Two support legs of a demolition robot straddle and hinge on a pair of 10 mm steel cheeks, whose inner faces lie 43.5 mm before and behind the legs' middle plane, and one member must join both cheeks to a bolting flange whose front face is 90 mm behind that plane. It is centred 70 mm above the leg hinges, has room for 130 x 130 mm, and must end behind a cover 89 mm ahead of the plane; the cheeks can be cut to let it through. With the robot's arm stretched out over one foot the legs twist it by 6.5 kN m, with the arm ahead both feet bend it by 2.2 kN m at the flange, and 80 are made a year.

Twist governs, so the section should be closed. Square tube of 100 x 100 x 8 in S355 takes 6.5 kN m at 6,500,000 / (2 x 92² x 8) = 48 MPa, and the 2.2 kN m of bending adds 29 MPa at the flange. An open channel or a pair of plates would twist far more for the same weight.

The tube passes through both cheeks, so each can be welded to it all round and neither hangs on a butt joint. At the flange one fillet weld all round takes the whole load: with a throat of 5 mm it sees 6,500,000 / (2 x 100² x 5) = 65 MPa from the twist and 37 MPa from the bending, which a weld on S355 bears easily. The tube is 153.5 mm long: from the flange's face to 10 mm beyond the outer cheek, which leaves a ledge for the last fillet weld and stays clear of the cover.

Flat sides also give other stiffeners a square face to meet. The piece needs only two straight saw cuts; the corners' 16 mm radius comes with the stock.

The part in CadQuery (millimetres):

```python
"""Tower neck, along z from the flange's front face, which lies 90 behind the legs' middle plane; y is up from the leg hinges."""

import cadquery as cq

CHEEK_IN = 43.5
CHEEK_T = 10
NECK_SIZE, NECK_WALL, NECK_R, NECK_Y, NECK_BACK = (100, 100), 8, 16, 70, -90


def neck_outline(grow):
    w, h = NECK_SIZE[0] + 2 * grow, NECK_SIZE[1] + 2 * grow
    return cq.Sketch().rect(w, h).vertices().fillet(NECK_R + grow).reset()


length = CHEEK_IN + CHEEK_T + 10 - NECK_BACK
plane = cq.Workplane("XY", origin=(0, NECK_Y, 0))
bore = plane.placeSketch(neck_outline(-NECK_WALL)).extrude(length)

result = plane.placeSketch(neck_outline(0)).extrude(length).cut(bore)
```
